When an 11 kg robot mower hits something at 0.45 m/s, its nose piece gives way by 12 mm and so reports the contact. Positions are in mm from the ground under the rear axle's middle, nose toward -y. Four chassis posts of 7.9 mm guide it at (±84, -372) and (±36, -342), ending at z 91.7 below a floor at z 96. Washers 16 mm across, screwed under the posts, hold it up. Two springs 14 mm across, 29 mm long at rest, push forward from y = -390 at x = ±84, z 107, with 10 N each, rising to 70 N. Chassis sensors at (±20, -361) read 10 x 3 mm magnets in this part. It also carries two 24 mm headlamps at (±172, -431, 98) and shows charging contacts at x = ±19.5, z 68. Screws of 3.5 mm from below hold the lamps at (±172, -401), z 88, and the contacts' holder at (±42, -440), z 80.7. The plug of their leads sits on the chassis front, and its boot hangs down to z 90.5 at (0, -410). The body above starts at z 116, or 96.5 in the middle. Behind y = -387 its 3 mm side walls, out to about x = ±189 there, come down inside this part's corners. Corner knocks count too. Sun, rain, 20,000 a year.

A 3 mm shell in ASA takes sun and small knocks and is moulded in one piece with its guides. It wraps round both corners, about 402 mm wide, so a corner hit moves it as well.

A shelf between z 92 and 95 slides under the chassis floor. Its four slots are 20 mm long, the post's 8 mm plus 12 mm of travel. The front pair is 8.5 mm wide and guides. The rear pair is 10.5 mm wide, so a corner knock swings the bumper a little and doesn't jam it. Ribs 8 mm deep stiffen the shelf from below.

Pockets open at the top take the springs as the bumper is raised into place from below. Together they take (20 + 140) / 2 x 0.012 = 0.96 J of the mower's 1.1 J; the drive must brake the rest.

The magnets sit 3.2 mm deep in the shelf at y = -357. Round windows show the lamps, and a wide window shows the contacts. The shelf also has a 40 x 39 mm opening in the middle, which clears the plug's boot over the whole travel and lets fingers reach the plug.

CAD program (CadQuery, mm):

```python
"""Bumper."""

import math
import cadquery as cq

DRAFT = 1
SKIN = 3
SIDES = (-1, 1)
RIB_FILLET = 0.8


def mirrored(half):
    """A whole outline from the corners of its +x half."""
    return [*half, *((-x, *rest) for x, *rest in reversed(half))]


def both(points):
    return [(side * x, *rest) for x, *rest in points for side in SIDES]


def oblong(width, length, radius, x=0, y=0):
    radius = min(radius, width / 2 - 0.1, length / 2 - 0.1)
    return [(x + i * width / 2, y + j * length / 2, radius) for i, j in ((1, -1), (1, 1), (-1, 1), (-1, -1))]


BUMPER_STATIONS = [
    ((35, -464, 85), (35, -459, 89), (35, -458, 95), (35, -401, 95)),
    ((90, -460, 85), (90, -455, 89), (90, -454, 95), (90, -401, 95)),
    ((114, -457, 85), (113, -452, 89), (112, -451, 95), (112, -401, 95)),
    ((123, -456, 84), (122, -451, 88), (121, -449, 95), (121, -401, 95)),
    ((131, -454, 73), (130, -449, 79), (129, -447, 114), (129, -401, 114)),
    ((142, -452, 72), (141, -446, 79), (140, -444, 114), (138, -401, 114)),
    ((154, -449, 72), (152, -430, 84), (151, -429, 114), (146, -397, 114)),
    ((170, -444, 72), (166, -429, 84), (165, -428, 114), (154, -392, 114)),
    ((188, -436, 72), (186, -429, 83), (185, -428, 114), (162, -392, 114)),
    ((198.5, -428, 74), (198, -424, 84), (197, -423, 114), (170, -390, 114)),
    ((199, -405, 74), (198.7, -405, 84), (198, -405, 114), (172, -382, 114)),
    ((199.5, -370, 74), (199.2, -370, 84), (198.5, -370, 114), (172, -365, 114)),
    ((200.5, -290, 74), (200.2, -290, 84), (199.5, -290, 114), (172, -290, 114)),
    ((200.5, -200, 74), (200.2, -200, 84), (199.5, -201, 114), (172, -230, 114)),
    ((60, -200, 74), (60, -200.3, 84), (60, -201, 114), (60, -230, 114)),
]
BUMPER_BLENDS = [0, 2, 2, 2, 0]
BUMPER_Z, BUMPER_DECK_Z, BUMPER_TRAVEL = 44, 95, 12
BUMPER_CHEEK = [(-304, 35), (-334, 92, 8), (-383, 91, 6), (-399, 120), (-150, 120), (-150, 35)]
BUMPER_NOTCHES = [oblong(8, 14, 2, side * 188, -392.5) for side in SIDES]  # the front edges of the body's side walls enter them in a bump
BUMPER_CHIN_CUT = mirrored([(196, 35), (188, 50, 6)])
GRILLE, GRILLE_BEAD = mirrored([(103, 44), (72, 83, 7)]), (2.8, 0.8)  # width, height
GROOVES_Z, GROOVE_WIDTH = (54, 63.5, 73), 2.4
CONTACT_WINDOW = mirrored([(35, 79, 1), (35, 57, 1), (14, 57), (13.5, 59), (8.5, 59), (8, 57)])
HOLDER_Z = 80.7
HOLDER_SCREWS = both([(42, -440)])
LAMP_X = 172
LAMP_Z = 98
LAMP_D = 24
LAMP_SCREW_Y, LAMP_EAR = -401, (-12.4, -10)
BUMPER_SHELF = mirrored([(96, -404), (96, -362, 8), (52, -358, 6), (52, -332, 8)])
BUMPER_GUIDES, GUIDE_D = both([(84, -372), (36, -342)]), 8
GUIDE_PLAY = (0.5, 0.5, 2.5, 2.5)  # the rear slots are wide, so that a knock on a corner swings the bumper and doesn't jam it
BUMPER_MAGNETS = both([(20, -357)])
BUMPER_MAGNET = (10, 3)
BUMPER_RIBS, BUMPER_RIB_DEPTH = both([(8, -389, -334), (49.6, -424, -341), (74, -428, -363), (93.6, -428, -371)]), 8  # x, from y, to y
BUMPER_SPRINGS_X, BUMPER_SPRING_Z, BUMPER_SPRING_Y, BUMPER_SPRING_D = (-84, 84), 107, (-390, -419), 14
PLUG_WINDOW = oblong(40, 39, 6, y=-411.5)  # fingers reach the plug of the lamps and contacts through it
PILOT = {4.2: 3.3, 3.5: 2.8, 2.9: 2.3, 2.2: 1.75}


def lean(height, angle=DRAFT):
    return abs(height) * math.tan(math.radians(angle))


def outline(corners, grow=0, z=0):
    """The wire round corners (x, y, radius), offset outward by grow."""
    points = [cq.Vector(c[0], c[1], z) for c in corners]
    hand = math.copysign(1, sum(a.cross(b).z for a, b in zip(points, points[1:] + points[:1])))
    bends = []
    for k, point in enumerate(points):
        u, v = (point - points[k - 1]).normalized(), (points[(k + 1) % len(points)] - point).normalized()
        turn = math.atan2(u.cross(v).z, u.dot(v))
        point = point + cq.Vector(u.y + v.y, -u.x - v.x, 0) * (hand * grow / (1 + u.dot(v)))
        radius = corners[k][2] if len(corners[k]) > 2 else 0
        radius = radius and max(radius + grow * hand * math.copysign(1, turn), 0.2)
        run = radius * math.tan(abs(turn) / 2)
        middle = point + (v - u).normalized() * (radius / math.cos(turn / 2) - radius) if radius else point
        bends.append((point - u * run, middle, point + v * run, radius))
    edges = []
    for (start, middle, end, radius), following in zip(bends, bends[1:] + bends[:1]):
        if radius:
            edges.append(cq.Edge.makeThreePointArc(start, middle, end))
        edges.append(cq.Edge.makeLine(end, following[0]))
    return cq.Wire.assembleEdges(edges)


def drafted(corners, root, tip, grow=0, angle=DRAFT, on="XY"):
    """An extrusion from root to tip that narrows by the draft."""
    wires = [outline(corners, grow, root), outline(corners, grow - lean(tip - root, angle), tip)]
    return cq.Solid.makeLoft(wires, True).moved(cq.Plane.named(on).location)


def prism(corners, start, end, grow=0, on="XY"):
    solid = cq.Solid.extrudeLinear(outline(corners, grow, start), [], cq.Vector(0, 0, end - start))
    return solid.moved(cq.Plane.named(on).location)


def turned(profile, x=0, y=0, on="XY"):
    """A revolve of the section (radius, height) about the upright through x, y."""
    solid = cq.Workplane("XZ").polyline(profile).close().revolve(360, (0, 0, 0), (0, 1, 0)).val()
    return solid.moved(cq.Plane.named(on).location * cq.Location(cq.Vector(x, y, 0)))


def post(x, y, root, tip, d, angle=0.6, on="XY"):
    """A boss or core pin, d across at its tip and wider toward its root."""
    return turned([(0, root), (d / 2 + lean(tip - root, angle), root), (d / 2, tip), (0, tip)], x, y, on)


def pilot(x, y, mouth, floor, screw):
    """The cored hole for a thread-forming screw, with its lead-in."""
    way, r = math.copysign(1, floor - mouth), PILOT[screw] / 2
    return turned([(0, mouth - way), (r + 0.5, mouth - way), (r + 0.5, mouth), (r, mouth + way * 0.6), (r - lean(floor - mouth, 0.55), floor), (0, floor)], x, y)


def rib(a, b, root, tip, thick=1.6):
    """A drafted rib between two points, thick at its tip."""
    along = cq.Vector(b[0] - a[0], b[1] - a[1], 0)
    across = cq.Vector(-along.y, along.x, 0).normalized() * (thick / 2)
    corners = [(p[0] + s * across.x, p[1] + s * across.y) for p, s in ((a, -1), (b, -1), (b, 1), (a, 1))]
    return drafted(corners, root, tip, lean(tip - root, 0.6), 0.6)


def inside_corners(body, where):
    """The edges at which two faces of a body meet in a sharp hollow, of those whose middle lies where asked."""
    solid = body.val()

    def hollow(edge):
        middle = edge.positionAt(0.5)
        if not where(middle):
            return False
        faces = edge.ancestors(solid, "Face").Faces()
        if len(faces) != 2:
            return False
        a, b = (face.normalAt(middle) for face in faces)
        if abs(a.cross(b).dot(edge.tangentAt(0.5))) <= 0.78:
            return False
        # in a hollow, a step off one face leads into the material behind the other
        return solid.isInside(middle + (a - b) * 0.01)

    return body.edges().filter(hollow)


def level_with(*heights):
    return lambda point: any(abs(point.z - z) < 0.01 for z in heights)


def rail(points, side):
    """One side's character line from the nose to the tail: a quadratic spline inside its corner points."""
    first, last = points[0], points[-1]
    poles = [cq.Vector(0, first.y, first.z), *(cq.Vector(side * p.x, p.y, p.z) for p in points), cq.Vector(0, last.y, last.z)]
    inner = list(zip(poles[1:-2], poles[2:-1]))
    # the spline touches the middle of each leg between its corner points
    knots = [poles[0], *((a + b) * 0.5 for a, b in inner), poles[-1]]
    tangents = [(poles[1] - poles[0]) * 2, *(b - a for a, b in inner), (poles[-1] - poles[-2]) * 2]
    return cq.Edge.makeSpline(knots, tangents=tangents, parameters=[float(k) for k in range(len(knots))], scale=False)


def lines_of(stations):
    return [[cq.Vector(*p) for p in line] for line in zip(*stations)]


def inset(lines, depth):
    """The character lines of the surface that lies depth inside."""
    def normal(i, k):
        middle = [(a + b) * 0.5 for a, b in zip(lines[i], lines[i + 1])]
        middle = [cq.Vector(-middle[0].x, middle[0].y, middle[0].z), *middle, cq.Vector(-middle[-1].x, middle[-1].y, middle[-1].z)]
        along = (middle[k + 1] - middle[k]).normalized() + (middle[k + 2] - middle[k + 1]).normalized()
        return along.cross(lines[i + 1][k] - lines[i][k]).normalized()

    moved = []
    for i, line in enumerate(lines):
        pairs = [(normal(max(i - 1, 0), k), normal(min(i, len(lines) - 2), k)) for k in range(len(line))]
        moved.append([p - (a + b) * (depth / (1 + a.dot(b))) for p, (a, b) in zip(line, pairs)])
    return moved


def at_height(line, z):
    return [cq.Vector(p.x, p.y, z) for p in line]


def shifted(line, out):
    """A character line moved outward in plan."""
    ends = [cq.Vector(-line[0].x, line[0].y, 0), *at_height(line, 0), cq.Vector(-line[-1].x, line[-1].y, 0)]
    ways = [(b - a).normalized() for a, b in zip(ends, ends[1:])]
    return [p + cq.Vector(u.y + v.y, -u.x - v.x, 0) * (out / (1 + u.dot(v))) for p, u, v in zip(line, ways, ways[1:])]


def skin(rails):
    """The face through two rails, or through the three of a blend."""
    if len(rails) == 2:
        return cq.Face.makeRuledSurface(*rails)
    loft = cq.Solid.makeLoft([cq.Wire.assembleEdges([edge]) for edge in rails])
    return max(loft.Faces(), key=lambda face: len(face.Edges()))


def sculpted(lines, blends, ring=False):
    """A solid lofted from one character line to the next, with a blend at each; a ring closes on itself, else the first and last lines are flat."""
    runs = []
    for i, (line, blend) in enumerate(zip(lines, blends)):
        if not blend:
            runs.append([line])
            continue
        before, after = lines[i - 1], lines[(i + 1) % len(lines)]
        reach = [min(blend, 0.45 * (a - p).Length, 0.45 * (b - p).Length) for p, a, b in zip(line, before, after)]
        start, end = ([p + (q - p).normalized() * r for p, q, r in zip(line, other, reach)] for other in (before, after))
        runs.append([start, [(a + p * 2 + b) * 0.25 for a, p, b in zip(start, line, end)], end])
    strips = [[a[-1], b[0]] for a, b in zip(runs, runs[1:] + (runs[:1] if ring else []))] + [run for run in runs if len(run) > 1]
    faces = [skin([rail(line, side) for line in strip]) for side in SIDES for strip in strips]
    if not ring:
        faces += [cq.Face.makeFromWires(cq.Wire.assembleEdges([rail(lines[end], side) for side in SIDES]), []) for end in (0, -1)]
    return cq.Solid.makeSolid(cq.Shell.makeShell(faces))


def group(shapes):
    return cq.Workplane().newObject(list(shapes))


def through_front(corners, y0, y1, grow=0):
    return prism(corners, -y0, -y1, grow, "XZ")


def through_side(corners, x0, x1, grow=0):
    return prism(corners, x0, x1, grow, "YZ")


def capped(lines, low, high):
    return [at_height(lines[0], low), *lines, at_height(lines[-1], high)]


def bumper_lines(depth=0):
    chin, *upper = lines_of(BUMPER_STATIONS)
    lines = inset([at_height(shifted(chin, lean(35, 1.5)), BUMPER_Z), chin, *upper], depth)
    return [at_height(lines[0], BUMPER_Z), *lines[1:]]


def bumper_room(depth):
    return sculpted(capped(bumper_lines(depth), 20, 130), [0, *BUMPER_BLENDS, 0])


def bumper_openings():
    return [through_side(BUMPER_CHEEK, -260, 260), through_front(BUMPER_CHIN_CUT, -520, -420)]


def bumper_windows():
    return [drafted(CONTACT_WINDOW, 470, 456, 0.2, on="XZ"), *(post(side * LAMP_X, LAMP_Z, 434, 422, LAMP_D + 0.3, on="XZ") for side in SIDES)]


def grille_frame(outer, inner):
    return drafted(GRILLE, 450, 470, outer + 0.2, on="XZ").cut(drafted(GRILLE, 471, 449, inner + 0.2, on="XZ"))


wall = sculpted(bumper_lines() + bumper_lines(SKIN)[::-1], BUMPER_BLENDS * 2, ring=True)
under, (bead, proud) = BUMPER_DECK_Z - SKIN, GRILLE_BEAD
groove_room = bumper_room(1.2)
grooves = [through_front(oblong(200, GROOVE_WIDTH, 0, y=z), -470, -450).intersect(through_front(GRILLE, -471, -449, -3.5)) for z in GROOVES_Z]
seat, top = BUMPER_SPRING_Y[1], BUMPER_SPRING_Z + BUMPER_SPRING_D / 2 + 1

bumper = (
    cq.Workplane(obj=wall)
    .union(group([grille_frame(bead, -0.5).intersect(bumper_room(-proud)).cut(bumper_room(SKIN / 2))]))
    .cut(group(bumper_openings()))
    .cut(group([grille_frame(0, -1.2).cut(bumper_room(0.8))]))
    .cut(group(groove.cut(groove_room) for groove in grooves))
    .union(group([drafted(BUMPER_SHELF, BUMPER_DECK_Z, under)]))
    .union(group([post(x, y, under + 1, HOLDER_Z, 7) for x, y in HOLDER_SCREWS] + [post(x, y, under + 1, under - 3, BUMPER_MAGNET[0] + 4) for x, y in BUMPER_MAGNETS]))
    .union(group(rib((x, front), (x, back), under + 1, under - BUMPER_RIB_DEPTH, 2) for x, front, back in BUMPER_RIBS))
    .union(group(post(side * LAMP_X, LAMP_SCREW_Y, 112, LAMP_Z + LAMP_EAR[1], 7) for side in SIDES))
    .union(group(drafted(oblong(BUMPER_SPRING_D + 6, 14, 1.5, x, seat + 4.2), under + 1, top, angle=0.6) for x in BUMPER_SPRINGS_X))
)
bumper = inside_corners(bumper, lambda p: level_with(under, BUMPER_DECK_Z, 114 - SKIN)(p) and p.y > -446).fillet(RIB_FILLET)
for x in BUMPER_SPRINGS_X:
    bumper = bumper.cut(group([drafted(oblong(BUMPER_SPRING_D + 1, 16, 0.5, x, seat + 7.95), top + 1, BUMPER_DECK_Z + 0.5, 0.1, 0.6)]))
    bumper = bumper.union(group([rib((x, seat - 1), (x, seat + 11), under + 1, BUMPER_SPRING_Z - BUMPER_SPRING_D / 2 - 0.1)]))
bumper = (
    bumper.cut(group(bumper_windows()))
    .cut(group(pilot(x, y, HOLDER_Z, under + 1, 3.5) for x, y in HOLDER_SCREWS))
    .cut(group(pilot(side * LAMP_X, LAMP_SCREW_Y, LAMP_Z + LAMP_EAR[1], 111, 3.5) for side in SIDES))
    .cut(cq.Workplane("XY", origin=(0, 0, BUMPER_DECK_Z + 1)).pushPoints(BUMPER_MAGNETS).circle((BUMPER_MAGNET[0] + 0.1) / 2).extrude(-4.2))
    .cut(group(prism(oblong(GUIDE_D + play, GUIDE_D + BUMPER_TRAVEL, 4, x, y - BUMPER_TRAVEL / 2), under - 1, BUMPER_DECK_Z + 1) for (x, y), play in zip(BUMPER_GUIDES, GUIDE_PLAY)))
    .cut(group([prism(PLUG_WINDOW, under - 1, BUMPER_DECK_Z + 1), *(prism(notch, 110, 116) for notch in BUMPER_NOTCHES)]))
)

result = bumper
```
